Between the trigger's drive and a row of coloured gears in a toy, one small wheel passes the motion on, turning about 205° back and forth at each pull. It spins on a fixed 2 mm steel axle between faces 3.4 mm apart. On one side, 14.7 mm from that axle, sits a PA6 gear with 22 teeth; on the other, at 17.7 mm, an ABS gear with 29 teeth. Both are unshifted, module 0.85 with a 20° pressure angle, and 3 mm wide. The teeth carry friction loads only, nobody will ever oil them, and 100,000 wheels are needed a year.

The two distances fix the wheel's size. Its mates have pitch radii of 9.35 and 12.33 mm, so about 5.36 mm is left for this one. Twelve teeth of module 0.85 give 5.1 mm, and a profile shift of 0.3 adds the missing 0.255 mm. The shift is needed anyway: at 20°, twelve teeth are undercut below a shift of about 0.3.

Acetal runs dry on steel and differs from both mates, PA6 and ABS, which keeps wear low without oil. It is injection moulded as a plain wheel. At this size there is no room for a useful web, so it is solid from bore to teeth.

The width is 3 mm, the same as the mates, with 0.2 mm of end play at each face. The bore is 2.2 mm, 0.2 mm over the axle, with a lead-in at both ends so that the wheel drops on either way up.

CAD program (build123d, mm):

```python
"""Idler."""

from functools import cache
from math import acos, cos, degrees, pi, radians, sin, tan
from build123d import *

LEAD_IN = 0.3
RUNNING_FIT = 0.2  # on the diameter of a plain bearing
MODULE = 0.85
PRESSURE_ANGLE = 20.0
BACKLASH = 0.1
GEAR_WIDTH = 3.0
PINION = 12
PINION_SHIFT = 0.3
AXLE_D = 2.0


def polar(radius, angle, centre=(0, 0)):
    return centre[0] + radius * cos(radians(angle)), centre[1] + radius * sin(radians(angle))


ON_BASE = (Align.CENTER, Align.CENTER, Align.MIN)


def round_feature(at, d, start, end, angle=0.0):
    """A post, boss or hole of diameter d at level start, with draft toward level end (outward if negative)."""
    with BuildPart() as solid:
        with Locations(Plane((at[0], at[1], start), z_dir=(0, 0, 1 if end > start else -1))):
            height = abs(end - start)
            if angle:
                Cone(d / 2, d / 2 - height * tan(radians(angle)), height, align=ON_BASE)
            else:
                Cylinder(d / 2, height, align=ON_BASE)
    return solid.part


def bore(at, d, low, high):
    """A bearing hole right through, with a lead-in at each end."""
    with BuildPart() as hole:
        add(round_feature(at, d, low, high))
        for mouth, inward in ((low, 1.5 * LEAD_IN), (high, -1.5 * LEAD_IN)):
            add(round_feature(at, d + 2 * LEAD_IN, mouth, mouth + inward, 45))
    return hole.part


@cache
def toothed(teeth):
    """The outline of a spur gear, with a tooth on +x."""
    shift = PINION_SHIFT if teeth == PINION else 0
    angle, pitch = radians(PRESSURE_ANGLE), MODULE * teeth / 2
    base, tip, root = pitch * cos(angle), pitch + MODULE * (1 + shift), pitch - MODULE * (1.25 - shift)

    def half(radius):
        roll = acos(min(base / radius, 1))
        return degrees((pi / 2 + 2 * shift * tan(angle)) / teeth - BACKLASH / (2 * pitch) + tan(angle) - angle - tan(roll) + roll)

    flank = (max(base, root), (max(base, root) + tip) / 2, tip)
    with BuildSketch() as sketch:
        with BuildLine():
            for middle in (360 * k / teeth for k in range(teeth)):
                for side in (-1, 1):
                    ThreePointArc(*[polar(r, middle + side * half(r)) for r in flank])
                    if root < base:
                        Line(polar(root, middle + side * half(base)), polar(base, middle + side * half(base)))
                CenterArc((0, 0), tip, middle - half(tip), 2 * half(tip))
                CenterArc((0, 0), root, middle + half(flank[0]), 360 / teeth - 2 * half(flank[0]))
        make_face()
    return sketch.face()


with BuildPart() as gear:
    extrude(toothed(PINION), amount=GEAR_WIDTH / 2, both=True)
    add(bore((0, 0), AXLE_D + RUNNING_FIT, -GEAR_WIDTH / 2, GEAR_WIDTH / 2), mode=Mode.SUBTRACT)

result = gear.part
```
